The speed knob of a welding positioner needs a scale behind it, so that a welder can return to a setting that worked. 200 a year.

- Datum: the knob's axis, with straight up as zero angle.
- The scale lies flat on the rear panel. The speed control's M7 threaded barrel passes through it and stands 6 mm out of the panel.
- A nut 10 mm across flats and 2.5 mm thick goes on that barrel, outside the scale.
- The knob is 27 mm across at its skirt, has a pointer, and turns 150° to each side of zero. That range covers 0.6 to 6 rpm.
- The next control is 75 mm away.
- It is read at arm's length, touched with gloves, and exposed to grinding dust and wiping.
- It carries no load.

Gloves and grit would soon wear off a printed scale, so the marks are cut into metal. I use 1 mm aluminium 5052: with the 2.5 mm nut it takes 3.5 of the barrel's 6 mm. The nut that holds the speed control also holds the dial, and a 7.3 mm hole centres it.

The disc is 44 mm across. The knob hides everything inside 13.5 mm radius, so the marks run from 15 to 20 mm and leave a 2 mm border.

Eleven marks cover the 300° of travel, one every 30°. Each step is then about 0.54 rpm, and the middle mark points straight up. They are 0.5 mm wide and 0.3 mm deep, to be read at arm's length: at 700 mm, 0.5 mm spans about 2.5 minutes of arc, where 0.2 mm would span one, the limit of normal sight. A bare groove in bare aluminium shows little contrast, so the marks are filled with black enamel after tumbling, and the face is wiped clean. The enamel lies in the grooves, where gloves and grit hardly reach it.

One laser engraves the marks and cuts the outline, so scale and hole stay concentric. The disc is tumbled to take off the burr.

The part in build123d (millimetres):

```python
"""Dial. Speed scale under the knob"""

from build123d import *

THIN_T = 1
POT_D = 7
DIAL_D, DIAL_TICKS, DIAL_SWEEP, TICK_FROM, TICK_TO, TICK_W, TICK_DEPTH = 44, 11, 300, 15, 20, 0.5, 0.3
TICK_ANGLES = [90 + DIAL_SWEEP * (0.5 - k / (DIAL_TICKS - 1)) for k in range(DIAL_TICKS)]
UP = (Align.CENTER, Align.CENTER, Align.MIN)

with BuildPart() as dial:
    Cylinder(DIAL_D / 2, THIN_T, align=UP)
    Hole(POT_D / 2 + 0.15)
    with BuildSketch(Plane.XY.offset(THIN_T)):
        with PolarLocations((TICK_FROM + TICK_TO) / 2, DIAL_TICKS, TICK_ANGLES[-1], DIAL_SWEEP, endpoint=True):
            Rectangle(TICK_TO - TICK_FROM, TICK_W)
    extrude(amount=-TICK_DEPTH, mode=Mode.SUBTRACT)  # filled with black enamel after tumbling

result = dial.part
```
